A 3.65 kg robot meets furniture at 0.3 m/s, and this part feels it. It covers the front half of a round body and moves 4 mm straight back; a knock from the side also swings it by about a degree.

Datum: floor under the body's centre, x forward, z up, mm. Behind it stand a wall of radius 162.9, open up to z 44 from 19 to 39° on either side for springs and switches, and, above z 76.5, a panel of radius 162.5, top z 79. The body's rear wall starts at x -5. A strip closes it from below at z 21.3, with 2.2 mm screws at radius 169.5, at ±15, ±30.5, ±57.5 and ±84°. Two springs, 5.6 inside, press at x 156, y ±62, z 36, with about 2 N together. Switch levers wait at x 130.7, y ±95.4, z 36. An 80 × 33 window is welded in from behind at the nose, centre z 51.5. A sensor face, 11.5 × 33, looks out 75° to the right, centre z 48.

Stay within radius 176. Yearly need: 100,000.

The knock is ½ × 3.65 × 0.3² = 0.16 J, far more than 2 N of spring takes in 4 mm. The skin must stand the rest, so I choose PC-ABS, tougher than plain ABS, 2.5 mm thick.

A band along the lower edge stands 2 mm proud at the nose and takes the rubbing. Solid, it would be 4.5 mm thick at the nose, 2 mm more than the skin, and could leave sink marks outside. So it is hollow up to z 25, with a wall of 2.5 mm at the nose and 3 mm at the ends. The hollow opens downward and needs no slide. It would leave the screw bosses at ±15 and ±30.5° up to 0.6 mm clear of the wall, so short ribs, 1.5 mm thick, tie them to it; the other four bosses reach the wall themselves. At the top a lip turns in to radius 166.8. It narrows the gap to the panel from 7 mm to 4.3 mm, which still lets the bumper travel 4 mm.

Ribs inside carry cross-shaped pegs for the springs and two fingers for the switches. Eight bosses take the strip's screws. The window lies in a frame sunk 0.6 mm. Furniture that stands on the floor meets the band first. A level bar that lies wholly between z 32 and 71 still strikes the window, as the nose bulges 5 mm across the frame's width, so the window needs a hard coat. The sensor's opening has a bevelled edge and narrows to about 17 × 33 mm.

The mould needs an inner slide to free the pegs, the fingers and the tops of the bosses, and one slide for each opening.

CAD program (build123d, mm):

```python
"""Bumper."""

from math import acos, atan2, cos, degrees, dist, radians, sin, tan
from build123d import *

def polar(radius, angle, about=(0, 0)):
    return about[0] + radius * cos(radians(angle)), about[1] + radius * sin(radians(angle))


def bearing_to(a, b):
    return degrees(atan2(b[1] - a[1], b[0] - a[0]))


def paired(*points):
    """Each point and its twin on the other side of the robot."""
    return [(x, side * y) for x, y in points for side in (1, -1)]


LEFT, RIGHT = 1, -1
SIDES = (LEFT, RIGHT)
THICK = 2.5
DRAFT = 0.6
SMALL_BOSS = 4.8
SMALL_PILOT = 1.75
BODY_R = 173
SKIN_DRAFT = 1
RIM_Z, TOP_Z, EDGE = 21.3, 79, 3  # white wall from rim to top, and its bevel
BUMPER_END = 3
LIP_R = 166.8
BAND_Z = 27.5
BAND_PROUD = 2
BAND_RIB = 1.5  # ties a screw boss to the hollow band
BUMPER_TOP = 78.2
STRIP_BOSS_Z = 28.8
STRIP_SCREWS = paired(*[polar(169.5, a) for a in (15, 30.5, 57.5, 84)])
OVAL_ANGLE, OVAL_Z, OVAL_W, OVAL_H = -75, 48, 17.5, 34
WINDOW_W, WINDOW_H, WINDOW_Z, WINDOW_FRAME, WINDOW_SUNK = 80, 33, 51.5, 3, 0.6
BUMPER_SPRING_X = 138
BUMPER_SPRING_Y = 62
BUMPER_SPRING_Z = 36
BUMPER_SPRING_L = 18
BUMP_SWITCH_Y = 91
BUMP_SWITCH_Z = 33
FINGER_X = 130.7


def outline(*corners):
    """A closed sketch through corners (x, y), or (x, y, radius) where it is rounded."""
    face = Face(Wire.make_polygon([corner[:2] for corner in corners]))
    for x, y, radius in (corner for corner in corners if len(corner) > 2 and corner[2]):
        face = face.fillet_2d(radius, [face.vertices().sort_by_distance((x, y, 0))[0]])
    return Sketch([face if face.normal_at().Z > 0 else -face])


def rect(x0, x1, y0, y1, radius=0):
    return outline((x0, y0, radius), (x1, y0, radius), (x1, y1, radius), (x0, y1, radius))


def square(width, height, centre=(0, 0), radius=0):
    return rect(centre[0] - width / 2, centre[0] + width / 2, centre[1] - height / 2, centre[1] + height / 2, radius)


def discs(diameter, *centres):
    return Sketch([Face(Wire.make_circle(diameter / 2, Plane((*centre, 0)))) for centre in centres or [(0, 0)]])


def hull(*circles):
    """The belt line round circles (x, y, radius), which are listed anticlockwise."""
    pairs = list(zip(circles, circles[1:] + circles[:1]))
    normals = [bearing_to(a, b) - degrees(acos((a[2] - b[2]) / dist(a[:2], b[:2]))) for a, b in pairs]
    edges = []
    for k, (a, b) in enumerate(pairs):
        before, after = normals[k - 1], normals[k]
        edges.append(Edge.make_three_point_arc(*[polar(a[2], before + part * ((after - before) % 360), a) for part in (0, 0.5, 1)]))
        edges.append(Edge.make_line(polar(a[2], after, a), polar(b[2], after, b)))
    return Sketch([Face(Wire(edges))])


def slot(width, a, b):
    return hull((*a, width / 2), (*b, width / 2))


def grown(sketch, by):
    face = Face(sketch.face().outer_wire().offset_2d(by, Kind.INTERSECTION))
    return Sketch([face if face.normal_at().Z > 0 else -face])


ALONG_X = Plane.YZ  # sketch in y and z, extrude along x


def radial(angle):
    """Sketch across and up, extrude outward at that angle."""
    return Plane((0, 0, 0), x_dir=(*polar(1, angle + 90), 0), z_dir=(*polar(1, angle), 0))


def prism(sketch, start, end, draft=DRAFT, on=Plane.XY):
    """The sketch extruded from start to end, narrowing by the draft on the way."""
    solids, way = [], Vector(0, 0, end - start)
    for face in sketch.faces():
        solid = Solid.extrude(face.translate((0, 0, start)), way)
        if draft:
            solid = solid.draft([side for side in solid.faces() if abs(side.normal_at().Z) < 0.5], Plane((0, 0, start), z_dir=way), draft)
        solids.append(on * solid)
    return Part(solids)


def pad(sketch, start, end, draft=DRAFT, on=Plane.XY):
    add(prism(sketch, start, end, draft, on).solids())


def pocket(sketch, start, end, draft=DRAFT, on=Plane.XY):
    add(prism(sketch, start, end, draft, on).solids(), mode=Mode.SUBTRACT)


def holes(diameter, centres, start, end, on=Plane.XY):
    """Cored holes; the deep ones taper about their middle."""
    draft = DRAFT if abs(end - start) > 3 else 0
    pocket(discs(diameter + abs(end - start) * tan(radians(draft)), *centres), start, end, draft, on)


def turned(*profile, at=(0, 0)):
    """A solid of revolution about z from its profile (r, z)."""
    return Solid.revolve(Plane.XZ * outline(*profile).face(), 360, Axis.Z).translate((*at, 0))


def cut(*shapes):
    add([solid for shape in shapes for solid in shape.solids()], mode=Mode.SUBTRACT)


def skin_r(z):
    return BODY_R - (z - RIM_Z) * tan(radians(SKIN_DRAFT))


def skin(inset=0, bottom=RIM_Z):
    """The round body inside its wall, with the bevel at the top."""
    return turned(
        (0, bottom), (skin_r(bottom) - inset, bottom), (skin_r(TOP_Z - EDGE) - inset, TOP_Z - EDGE - inset / 2, 3),
        (skin_r(TOP_Z) - EDGE - inset / 2, TOP_Z - inset, 1), (0, TOP_Z - inset),
    )


def oval_opening():
    oval = slot(OVAL_W + 3.6, (0, OVAL_Z - (OVAL_H - OVAL_W) / 2), (0, OVAL_Z + (OVAL_H - OVAL_W) / 2))
    return prism(oval, skin_r(OVAL_Z) + 0.6, skin_r(OVAL_Z) - 1.2, 45, radial(OVAL_ANGLE)) + prism(
        grown(oval, -1.8), skin_r(OVAL_Z) - 1.2, skin_r(OVAL_Z) - 3.7, 20, radial(OVAL_ANGLE),
    )


def window_outline(grow=0):
    return square(WINDOW_W + 2 * grow, WINDOW_H + 2 * grow, (0, WINDOW_Z), 3 + grow)


def bumper_room(inset=THICK):
    return turned(
        (0, RIM_Z - 1), (skin_r(RIM_Z - 1) - inset, RIM_Z - 1), (skin_r(TOP_Z - 4) - inset, TOP_Z - 4), (LIP_R, BUMPER_TOP - 1.3),
        (LIP_R - 0.1, TOP_Z + 1), (0, TOP_Z + 1),
    )


front = prism(rect(BUMPER_END, 200, -200, 200), RIM_Z, BUMPER_TOP, 0)
seat = BUMPER_SPRING_X + BUMPER_SPRING_L
with BuildPart() as bumper:
    add(skin())
    pad(discs(2 * BODY_R + 1, (BAND_PROUD - 0.5, 0)) & rect(10, 200, -200, 200), RIM_Z, BAND_Z, SKIN_DRAFT)  # rubbing band
    cut(bumper_room())
    pocket(discs(2 * (BODY_R - THICK), (BAND_PROUD, 0)) & rect(12, 200, -200, 200), RIM_Z, BAND_Z - THICK, SKIN_DRAFT)  # hollow behind the band
    add(front, mode=Mode.INTERSECT)
    pad(discs(SMALL_BOSS, *STRIP_SCREWS), STRIP_BOSS_Z, RIM_Z)
    ties = [slot(BAND_RIB, at, polar(BODY_R, bearing_to((0, 0), at))) for at in STRIP_SCREWS[:4]]
    pad(Sketch([tie.face() for tie in ties]), BAND_Z - 1, RIM_Z)  # the other bosses reach the wall themselves
    holes(SMALL_PILOT, STRIP_SCREWS, RIM_Z, STRIP_BOSS_Z)
    seats = [(side * BUMPER_SPRING_Y, BUMPER_SPRING_Z) for side in SIDES]
    crosses = [square(2, 8, at) + square(8, 2, at) for at in seats]
    fingers = [square(2.4, 6, (side * BUMP_SWITCH_Y + 4.4 * side, BUMP_SWITCH_Z + 2.9)) for side in SIDES]
    inner = [prism(cross, seat, seat + 8, -DRAFT, ALONG_X) for cross in crosses] + [
        prism(finger, FINGER_X, FINGER_X + 16, -DRAFT, ALONG_X) for finger in fingers
    ]
    add([rib & skin(1) for rib in inner])  # spring seats and switch fingers
    pad(Sketch([(square(1.6, 5.2, at) + square(5.2, 1.6, at)).face() for at in seats]), seat, seat - 4, on=ALONG_X)
    cut(oval_opening())
    cut(prism(window_outline(WINDOW_FRAME), 175, 160, 0, ALONG_X) - skin(WINDOW_SUNK))
    pocket(window_outline(), 175, 164, on=ALONG_X)

result = bumper.part
```
